The electrical cabinet at the front of our vehicle needs a floor, which also holds the lower edge of the front sheet. Nothing heavy stands on it.

Heights are from the ground, distances forward from the drive axle, x from the centreline.
- Front sheet: inner face at 538.5, M5 screws at x ±184, height 203.
- Mast posts: front faces at 378.1, outer sides at x ±169, M5 threads at x ±150, height 222.
- A laser scanner's beam sweeps below, at 182.6. Leave it 6 mm.
- The scanner lifts out upwards beside the floor and reaches in to x 253.
- Three small screws of a light strip lie underneath, at 519 forward, x −106, 56 and 218. A hex key must reach them from above.

Sixty a year, dry inside.

A folded tray spans the 160 mm from front sheet to mast and is screwed at both ends. With so little load on it, 2.28 mm aluminium is enough, and it saves about 1.2 kg against steel of the same thickness. It is laser cut, folded and powder coated.

The underside lies at 190 mm, 7.4 mm above the beam. Both lips fold upwards, so nothing hangs into the scanner's view. The front lip is 22 mm high and carries two pressed-in M5 nuts for the front sheet's screws, so no one has to hold a nut inside. The rear lip is 42 mm high, to reach the threads in the posts, and only as wide as the mast.

The floor is 496 mm wide. Its edge at x 248 leaves 5 mm for the scanner to pass. Three 9 mm holes stand over the light's screws and let the key through, so they can be turned without taking the floor out.

The part in build123d (millimetres):

```python
"""Cabinet shelf."""

from functools import cache
from build123d import *

SKIN = 1.52
GAUGE_13 = 2.28
TUBE_WIDE = 38.1
TUBE_DEEP = 76.2
CLEAR = {3: 3.4, 4: 4.5, 5: 5.5, 6: 6.6, 8: 9, 10: 11}
CLINCH = {3: (4.2, 6.3, 1.5), 4: (5.4, 7.9, 2), 5: (6.4, 8.7, 2)}  # hole, body, height
HALF_L = 540
BODY_Z = 190  # lower edge of the body, above the scanning gap
INNER_Y = HALF_L - SKIN
LOW_SCREW_X, LOW_SCREW_Z = 184, 203
LED_X = 56
LED_Y = -519
LIGHT_HOLES = (-162, 0, 162)
MAST_X = 150
MAST_Y = -340
MAST_FRONT = MAST_Y - TUBE_DEEP / 2
MAST_SIDE = MAST_X + TUBE_WIDE / 2
SHELF_HALF, SHELF_LIP, SHELF_ROW = 248, 212, 222
SIDES = (-1, 1)
RIGHT = (1, 0, 0)
FRONT = (0, -1, 0)
REAR = (0, 1, 0)
UP = (0, 0, 1)
CUT = Mode.SUBTRACT


def at(origin, z=UP, x=None):
    """A place: its origin, the way that its z points, and its x."""
    return Plane(origin, x_dir=x or (REAR if abs(z[0]) > 0.9 else RIGHT), z_dir=z).location


def block(x0, x1, y0, y1, z0, z1, mode=Mode.ADD):
    with Locations(((x0 + x1) / 2, (y0 + y1) / 2, (z0 + z1) / 2)):
        Box(abs(x1 - x0), abs(y1 - y0), abs(z1 - z0), mode=mode)


def drill(d, depth, places):
    """Holes that go down the z of their places."""
    with Locations(*places):
        Cylinder(d / 2, depth, align=(Align.CENTER, Align.CENTER, Align.MAX), mode=CUT)


def bent(points, t, radii, plane):
    """The section of a folded sheet: the metal lies left of the line, and the radii are inside ones."""
    line = [Vector(p) for p in points]
    ways = [(b - a).normalized() for a, b in zip(line, line[1:])]
    lefts = [Vector(-w.Y, w.X) for w in ways]
    other = [line[0] + lefts[0] * t, *(p + (m + n) * (t / (1 + m.dot(n))) for p, m, n in zip(line[1:], lefts, lefts[1:])), line[-1] + lefts[-1] * t]
    turns = [a.cross(b).Z > 0 for a, b in zip(ways, ways[1:])]
    radii = radii if isinstance(radii, tuple) else (radii,) * len(turns)
    with BuildSketch(plane) as section:
        with BuildLine():
            FilletPolyline(*line, radius=[r + t * left for r, left in zip(radii, turns)])
            FilletPolyline(*other, radius=[r + t * (not left) for r, left in zip(radii, turns)])
            Line(line[0], other[0])
            Line(line[-1], other[-1])
        make_face()
    return section.sketch


LIGHT_SCREWS = [(LED_X + x, LED_Y) for x in LIGHT_HOLES]
LOW_SCREWS = [(s * LOW_SCREW_X, LOW_SCREW_Z) for s in SIDES]


@cache
def make_cabinet_shelf():
    t = GAUGE_13
    with BuildPart() as shelf:
        extrude(bent([(-INNER_Y, SHELF_LIP), (-INNER_Y, BODY_Z), (MAST_FRONT, BODY_Z), (MAST_FRONT, SHELF_ROW + 10)], t, t, Plane.YZ), amount=SHELF_HALF, both=True)
        for s in SIDES:  # the rear lip is as wide as the mast
            block(s * MAST_SIDE, s * SHELF_HALF, MAST_FRONT - 2 * t - 1, MAST_FRONT, BODY_Z, SHELF_ROW + 10, CUT)
        drill(9, t, [(x, y, BODY_Z + t) for x, y in LIGHT_SCREWS])  # for the key
        drill(CLINCH[5][0], t, [at((x, -INNER_Y, z), FRONT) for x, z in LOW_SCREWS])
        drill(CLEAR[5], t, [at((s * MAST_X, MAST_FRONT, SHELF_ROW), REAR) for s in SIDES])
    return shelf.part


result = make_cabinet_shelf()
```
